Along the leading edge of a drone's detachable wing panel, two 0.8 mm plastic skins meet in a thin glue line that gets knocked in handling and landing, and this piece backs that seam from inside. The edge is straight; root and tip rib leave 1,371 mm between them along it, the ribs between start 12 mm behind it, and the skins' inside radius at the nose shrinks from about 4.6 mm at the root to 1.6 mm at the tip. It must suit either wing, as 200 are needed a year, and stand damp and -25 to +40 °C.

The seam alone has only the edges of two thin skins to hold it. A strip glued into the nose gives both skins a backing and takes a knock along its stiff direction.

It is 3 mm birch plywood, laser-cut flat and varnished but for its glued faces. The leading edge is straight, so a flat strip follows it without bending, and turned over it fits the other wing.

The strip is 1,358 mm long, which keeps it clear of both end ribs. Its rear edge lies 9 mm behind the leading edge, square to it, which is about 10 mm along a rib. It so ends ahead of the ribs, and none has to be notched.

The front edge is cut square, so its two corners meet the skins first. It therefore goes only as far forward as both corners clear them. The nose gets sharper toward the tip, and the front edge falls back to suit, so the strip is narrower there.

CAD program (FreeCAD, mm):

```python
"""Nose strip."""

import math
import FreeCAD as App
import Part
from FreeCAD import Vector

HALF_SPAN, JOINT = 1404.5, 187.5
WING_ROOT = (223, 31, 462, 4.5, 50)  # on the centreline: leading edge y and z, chord, trailing edge z, thickness
WING_TIP = (974, -9, 246, -15, 23)
CAMBER, REFLEX = 0.07, 0.85  # low-moment mean line
TRAIL = 1.75  # trailing edge thickness: two skins and their bond line
WALL = 0.8
PLY = 3
RIB_X = (400, 580, 760, 944, 1160, 1376)
NOSE_STRIP_END = 9


def mix(a, b, share):
    return a + (b - a) * share


def foil_point(row, f, side, inset):
    """y and z of a section's upper (1), lower (-1) or mean (0) line at the share f of its chord."""
    y, z, chord, z_trail, thick = row

    def at(f):
        half = 5 * thick * (0.2969 * f**0.5 - 0.126 * f - 0.3516 * f**2 + 0.2843 * f**3 - 0.1036 * f**4) + TRAIL / 2 * f
        return y + chord * f, mix(z, z_trail, f) + CAMBER * chord * f * (1 - f) * (REFLEX - f) + side * half

    (y0, z0), (y1, z1) = at(f), at(f + 1e-9)
    slope, sweep = math.atan2(z1 - z0, y1 - y0), math.atan2(WING_TIP[0] - WING_ROOT[0], HALF_SPAN)
    return y0 + side * inset * math.sin(slope) * (1 - f) / math.cos(sweep), z0 - side * inset * math.cos(slope)


def wing_point(x, f, side, inset=0):
    return (x, *(mix(a, b, abs(x) / HALF_SPAN) for a, b in zip(foil_point(WING_ROOT, f, side, inset), foil_point(WING_TIP, f, side, inset))))


def wing_z(x, y, side, inset=0):
    low, high = 0, 1
    for _ in range(22):
        f = (low + high) / 2
        low, high = (f, high) if wing_point(x, f, side, inset)[1] < y else (low, f)
    return wing_point(x, f, side, inset)[2]


def place(origin, z_dir, x_dir):
    z_dir = Vector(z_dir).normalize()
    x_dir = (x_dir - z_dir * x_dir.dot(z_dir)).normalize()
    return App.Placement(origin, App.Rotation(x_dir, z_dir.cross(x_dir), z_dir, "ZXY"))


def spot(where, x=0, y=0, z=0):
    return where.multVec(Vector(x, y, z))


NOSE_ROOT, NOSE_TIP = (Vector(*wing_point(x, 0, 0)) for x in (JOINT + 10, HALF_SPAN - 6))
NOSE_STRIP = place(NOSE_ROOT, (NOSE_TIP - NOSE_ROOT).cross(Vector(*wing_point(RIB_X[2], 0.01, 0)) - Vector(*wing_point(RIB_X[2], 0, 0))), NOSE_TIP - NOSE_ROOT)


def flat_piece(outline, thickness):
    points = [Vector(x, y, -thickness / 2) for x, y in outline]
    return Part.Face(Part.makePolygon(points + points[:1])).extrude(Vector(0, 0, thickness))


def front(u):
    """As far forward as both corners of the square edge clear the skins."""
    low, high = 0, NOSE_STRIP_END
    for _ in range(12):
        v = (low + high) / 2
        edge = [(spot(NOSE_STRIP, u, v, side * PLY / 2), side) for side in (1, -1)]
        low, high = (low, v) if all(side * (wing_z(p.x, p.y, side, WALL + 0.1) - p.z) > 0 for p, side in edge) else (v, high)
    return u, high


length = round((NOSE_TIP - NOSE_ROOT).Length) - 4
strip = [front(length * k / 6) for k in range(7)] + [(length, NOSE_STRIP_END), (0, NOSE_STRIP_END)]

result = flat_piece(strip, PLY)
Part.show(result)
```
